Please design the lid over the swivel motor of a painting robot. The joint face is z = 0, the swivel axis x = y = 0, x forward, y left.

The column below is Ø264 with a flat side at y = −104. A cable duct is bolted against this flat from x = −12 forward, and stands about 1.6 mm above the joint. The column's opening runs forward to x = −5. Six M5 threads are ready: four at radius 123.5 (85°, 132°, 180°, 222° from x) and two at (−32, −96) and (11, −96). The motor's Ø52 end, centred at x = −69, stands 25 mm above the joint. Lifting eyes with Ø25 collars stand at x = 52.

The robot's arm, between y = −62 and 40, leans back until its underside lies on a plane that rises 25° rearward from x = 51 at the joint.

The joint has a gasket that closes to 0.8 mm. Inside pressure is 2 kPa, at worst 10. Overspray and solvent outside. 300 a year.

The arm decides this shape. A plain lid high enough for the motor would be struck, so a 25° slope is sunk into it, 10 mm below the arm's lowest plane and 5 mm wider on each side. Under the slope about 2 mm remain above the motor's edge; elsewhere the 39 mm high lid leaves nearly 10.

Such a form suits casting. It is sand cast in A356 with 5 mm walls, and the sides lean 1 mm over the height so that the pattern draws. Only the joint face, screw seats and screw holes are machined.

The outline follows the column 0.5 mm inside its edge, and stops at x = 26, clear of the lifting eyes, or at x = 9 under the arm. Its flat side stands 1 mm inside the column's, at y = −103, because the cable duct overlaps the lid's foot by about 0.8 mm in height: flush with the column, a casting slightly full there would catch on the duct and stay off its gasket. The screw holes are set out from this side, so that the casting's error in width falls on the far one. The M5 screws sit in grooves down the side with their heads 10 mm above the joint. That keeps them short and needs no outer flange. Rounded top edges are easy to wipe.

The model, in CadQuery:

```python
"""Top cover."""

from math import cos, radians, sin, tan
import cadquery as cq

COVER_WALL = 5
SPOT_FACE = 1
GASKET_GAP = 0.8
CLEARANCE = 5.5
HEAD = 8.5  # ISO 4762

COLUMN_R = 132
FLAT_Y = -104
TOP_COVER_HEIGHT = 39
TOP_COVER_FRONT = 26
TOP_COVER_GAP = 1  # keeps the cast flat side off the cable duct
RAMP_ANGLE, RAMP_X, RAMP_Y = 25, 27, (-67, 45)  # room for the upper arm when it leans right back
SCREW_GRIP = 10.8
# x, y and the direction of the nearest side
TOP_COVER_SCREWS = [(123.5 * cos(radians(a)), 123.5 * sin(radians(a)), a) for a in (85, 132, 180, 222)] + [
    (x, FLAT_Y + 8, -90) for x in (-32, 11)
]


def flutes(body, height, wall=0):
    """The grooves down a cover's side in which its screws sit; with `wall`, the ribs that back them inside."""
    r = HEAD / 2 + 0.75 + wall + (height + 1 - SCREW_GRIP) * tan(radians(1))
    seat = -2 if wall else int(SCREW_GRIP) + SPOT_FACE
    for x, y, angle in TOP_COVER_SCREWS:
        out = (cos(radians(angle)), sin(radians(angle)), 0)
        top = cq.Plane(origin=(x, y, height + 1), xDir=out, normal=(0, 0, -1))
        flute = cq.Workplane(top).center(7, 0).slot2D(14 + 2 * r, 2 * r).extrude(height + 1 - seat, taper=1)
        body = body.cut(flute)
    return body


def ramp_z(x, wall=0):
    return (RAMP_X - x) * tan(radians(RAMP_ANGLE)) - wall / cos(radians(RAMP_ANGLE)) - GASKET_GAP


def top_cover_body(wall=0):
    r, front, flat = COLUMN_R - 0.5 - wall, TOP_COVER_FRONT - wall, FLAT_Y + TOP_COVER_GAP + wall
    height, lean = TOP_COVER_HEIGHT - wall, 1

    body = (
        cq.Workplane("XZ")
        .polyline([(0, 0), (r, 0), (r - lean, height), (0, height)])
        .close()
        .revolve(360, (0, 0), (0, 1))
        .edges(">Z")
        .fillet(13 - wall)
    )
    flat_side = (
        cq.Workplane("YZ", origin=(-150, 0, 0))
        .polyline([(flat, 0), (150, 0), (150, height), (flat + lean, height)])
        .close()
        .extrude(300)
        .edges(">Z")
        .edges("<Y")
        .fillet(9 - wall)
    )
    front_side = (
        cq.Workplane("XZ", origin=(0, 150, 0))
        .polyline([(-150, 0), (front, 0), (front - lean, height), (-150, height)])
        .close()
        .extrude(300)
        .edges(">Z")
        .edges(">X")
        .fillet(9 - wall)
    )
    body = body.intersect(flat_side).intersect(front_side)

    edge = RAMP_X - 18 - wall
    ramp = (
        cq.Workplane("XZ", origin=(0, 100, 0))
        .polyline([(edge + 0.3, -1), (edge, ramp_z(edge, wall)), (-75, ramp_z(-75, wall)), (-75, 60), (90, 60), (90, -1)])
        .close()
        .extrude(200)
    )
    ramp_sides = (
        cq.Workplane("YZ", origin=(-85, 0, 0))
        .polyline([
            (RAMP_Y[0] - wall, -1),
            (RAMP_Y[1] + wall, -1),
            (RAMP_Y[1] + wall + 4, 60),
            (RAMP_Y[0] - wall - 4, 60),
        ])
        .close()
        .extrude(185)
    )
    body = body.cut(ramp.intersect(ramp_sides))
    return flutes(body, TOP_COVER_HEIGHT, wall)


def make_top_cover():
    # A cover as cast: its body less the same body a wall further in.
    cover = top_cover_body().cut(top_cover_body(COVER_WALL))

    at = [(x, y) for x, y, _ in TOP_COVER_SCREWS]
    clear = cq.Workplane("XY", origin=(0, 0, -GASKET_GAP)).pushPoints(at).circle(CLEARANCE / 2).extrude(SCREW_GRIP)
    sunk = (
        cq.Workplane("XY", origin=(0, 0, SCREW_GRIP - GASKET_GAP))
        .pushPoints(at)
        .circle((HEAD + 1) / 2)
        .extrude(SPOT_FACE)
    )
    return cover.cut(clear).cut(sunk)


result = make_top_cover()
```
